One post in a lamp's frame has a second job: it houses a loose locking rod that is pushed up from below and must fall by its own weight.

The frame's rings face each other 53.5 mm apart. Each has a pocket 6.7 mm across and 1.8 mm deep, and from its floor a 4.2 mm hole runs on through the ring. The rod's body is 4.7 mm thick and 50.9 mm long, with 4 mm ends that pass through those holes. It travels about 6 mm between the pocket floors, which must remain its end stops.

The post's axis is 36.5 mm from the lamp's centre, and a glass holder of 31.5 mm radius stands inside it. Dust and damp get in, so do not make the rod a close fit. The pull on the frame is at most 100 N, shared with five other posts.

A rod that falls by its weight in dust needs a smooth, straight and roomy bore. We drill and ream C360 brass bar to 5 mm, 0.15 mm clear of the rod all round.

The outside is 7.5 mm, which gives a 1.25 mm wall and stays 1.25 mm off the glass holder. Each end is turned down to a 6.6 mm spigot that enters the ring's pocket. The shoulders, 53.5 mm apart, set the spacing.

The spigots are 1.7 mm long in pockets 1.8 mm deep, so the shoulders seat first and the pocket floors stay bare as stops for the rod.

The ends cannot be riveted over, because the pockets are blind and the rod fills the middle. The tube is soft-soldered into both rings instead. Even with the whole 100 N on it, the 0.8 mm wall of the spigot carries only about 7 MPa.

CAD program (CadQuery, mm):

```python
"""Tube pillar."""

import cadquery as cq

FRAME_Z = 48
LOWER_H = 13.5
UPPER_Z = 115
SLEEVE_D = 7.5
SLEEVE_BORE, SLEEVE_END_D, SLEEVE_END_L = 5, 6.6, 1.8
PILLAR_Z = FRAME_Z + LOWER_H
PILLAR_L = UPPER_Z - PILLAR_Z

result = (
    cq.Workplane("XY")
    .circle(SLEEVE_D / 2)
    .extrude(PILLAR_L / 2, both=True)
    .circle(SLEEVE_END_D / 2)
    .extrude(PILLAR_L / 2 + SLEEVE_END_L - 0.1, both=True)
    .faces(">Z")
    .workplane()
    .hole(SLEEVE_BORE)
)
```
